The claw is what actually lifts the crate: one at each end, passing under a moulded ledge. It is welded along the inner face of a stainless jaw plate, 222 mm wide, at the plate's lower edge. That edge is the datum.

With the jaw shut, the crate's end stands 5.7 mm inside the plate and the ledge's underside is 21.6 mm above the datum. I want at least 10 mm of hook under the ledge, and a few millimetres of air below it so that the claw gets in. With the jaw latched open the crate's end is 33.7 mm from the plate, and the claw must clear it by 10 mm.

Load is 245 N down, plus 250 N outward when the crate swings. Two plastic feet with 6.1 x 8 mm pegs press in from below, 186 mm apart. 60 a year.

One bar across the full 222 mm of the plate spreads the load along the ledge. 18 x 16 mm is not a usual stock size, so the bar is sawn from 20 mm square 304 and milled to its section before welding. Being 304, it welds straight to the jaw.

The width follows from the two jaw positions. At 18 mm the claw reaches 18 − 5.7 = 12.3 mm under the ledge when shut, and clears the crate by 15.7 mm when latched open. The 16 mm height leaves 5.6 mm of air under the ledge. Strength doesn't decide the section: 245 N spread over so long a bar hardly bends it.

The long edges have a 1 mm radius, which is kinder to the plastic ledge. The edges of the sawn ends are drawn sharp and must be filed round too, since the ledge runs on past them.

The holes for the feet are reamed to 6 mm after welding, so heat can't spoil the press fit. They are blind and 10 mm deep, which leaves the lifting face whole and gives the 8 mm pegs 2 mm to spare. A 0.4 mm lead-in starts the pegs.

The part in CadQuery (millimetres):

```python
"""Claw, centred on the origin: the jaw plate's lower edge, the brief's datum, is at z = -8."""

import cadquery as cq

LEAD_IN = 0.4  # at the mouths of the reamed holes
PEG_HOLE = 6
JAW_W = 222
CLAW_W, CLAW_H, CLAW_R = 18, 16, 1
SOLE_PITCH = 186
SOLE_HOLE_L = 10
SOLE_HOLE_POINT = 1.8

claw = cq.Workplane("XY").box(JAW_W, CLAW_W, CLAW_H).edges("|X").fillet(CLAW_R)

sole_hole = (
    cq.Workplane("XZ", origin=(0, 0, -CLAW_H / 2))
    .polyline(
        [
            (0, 0),
            (PEG_HOLE / 2 + LEAD_IN, 0),
            (PEG_HOLE / 2, LEAD_IN),
            (PEG_HOLE / 2, SOLE_HOLE_L),
            (0, SOLE_HOLE_L + SOLE_HOLE_POINT),  # the drill's point
        ]
    )
    .close()
    .revolve(360, (0, 0), (0, 1))
)
for x in (-SOLE_PITCH / 2, SOLE_PITCH / 2):
    claw = claw.cut(sole_hole.translate((x, 0, 0)))

result = claw
```
